- Upper longitudinal member of a mower chassis, one on each side, carrying the deck lift. 60 a year.
- Datum: rear axle line, ground and machine centreline.
- It runs from 905 mm ahead to 140 mm behind, centred 342 mm up, and is welded to side plates whose inner faces stand 362 mm out. They reach it only near its ends, leaving about 780 mm free.
- Room: 30 mm inboard of that face, from 322 to 385 mm up.
- Two 20 mm thick shaft blocks bolt to its inboard face, 260 and 808 mm ahead, each by two M6 screws 48 mm apart.
- On the left, a 25 mm actuator stub is welded in 527 mm ahead. The actuator pushes fore and aft with 1,500 N, 96 mm inboard of the rail and 97 mm below it.
- A cover screw's end enters the outboard face 212 mm ahead, 350 mm up.
- Outdoors, wet grass. One part must suit both sides.

The actuator decides the section. Its 1,500 N turns the stub with about 145 N m in both the upright and the level plane, and just over half of each reaches the rail on one side of the stub. In 40 × 20 × 2 mm S235 tube that gives about 195 MPa at the 25.25 mm stub hole, ignoring the stub that fills it. The steel yields at 235 MPa.

The rail is sawn to 1,045 mm and drilled, so it needs no tool. Each block screw clamps the inboard wall only, through a 6.6 mm hole. Its head enters by a 12 mm hole opposite, because a screw across both walls would squeeze the tube. A 24 mm hole in the outboard wall clears the cover screw's end.

Both rails have the stub hole, though only the left one uses it. One drilled part then serves both sides. It is powder-coated with the welded chassis.

The part in FreeCAD (millimetres):

```python
"""Rail, drawn about its own middle: x points to the rear, y inboard and, on the left one, z up; the right one is rolled half over.
RAIL_FRONT, RAIL_REAR, SHAFT_YS and STUB_Y count from the rear axle, minus ahead."""

import FreeCAD as App
import Part
from FreeCAD import Vector

SIDES = (-1, 1)  # ahead of and behind a block's middle; for walls, outboard and inboard
CLEAR = {3: 3.4, 4: 4.5, 5: 5.5, 6: 6.6, 8: 9, 10: 11, 12: 13.5}  # clearance holes, ISO 273 medium
RAIL_W = 20
TUBE = 40
TUBE_WALL = 2
TUBE_R = 4
RAIL_FRONT = -905
RAIL_REAR = 140
COVER_REAR = 166
COVER_Z = 446
COVER_SLOPE = 2.7
SKIRT_SCREWS = ((382, 78), (919, 37))
SHAFT_YS = (-260, -808)
BLOCK_BOLTS = 48
STUB_D = 25
STUB_Y = -527


COVER_AT = App.Placement(Vector(0, COVER_REAR, COVER_Z), App.Rotation(Vector(1, 0, 0), COVER_SLOPE))  # the middle of the top's rear edge
COVER_SCREWS = [tuple(COVER_AT.multVec(Vector(0, -along, -down)))[1:] for along, down in SKIRT_SCREWS]


def rounded_bar(length, width, height, radius):
    """Bar along x, about its middle, with its long edges rounded."""
    bar = Part.makeBox(length, width, height, Vector(-length / 2, -width / 2, -height / 2))
    return bar.makeFillet(radius, [e for e in bar.Edges if e.BoundBox.XLength > length / 2])


def tube(width, length, holes):
    """Rectangular tube TUBE high along x, about its middle."""
    outer = rounded_bar(length, width, TUBE, TUBE_R)
    inner = rounded_bar(length, width - 2 * TUBE_WALL, TUBE - 2 * TUBE_WALL, TUBE_R - TUBE_WALL)
    part = outer.cut(inner)
    for x, wall, diameter in holes:
        start = Vector(x, wall * width / 2 - 2 * TUBE_WALL, 0)
        part = part.cut(Part.makeCylinder(diameter / 2, 4 * TUBE_WALL, start, Vector(0, 1, 0)))
    return part


RAIL_Y = (RAIL_FRONT + RAIL_REAR) / 2
RAIL = (RAIL_W, RAIL_REAR - RAIL_FRONT, [
    *[(y + s * BLOCK_BOLTS / 2 - RAIL_Y, wall, d) for y in SHAFT_YS for s in SIDES for wall, d in ((1, CLEAR[6]), (-1, 12))],
    *[(STUB_Y - RAIL_Y, wall, STUB_D + 0.25) for wall in SIDES],
    (COVER_SCREWS[0][0] - RAIL_Y, -1, 24),
])

result = tube(*RAIL)
Part.show(result)
```
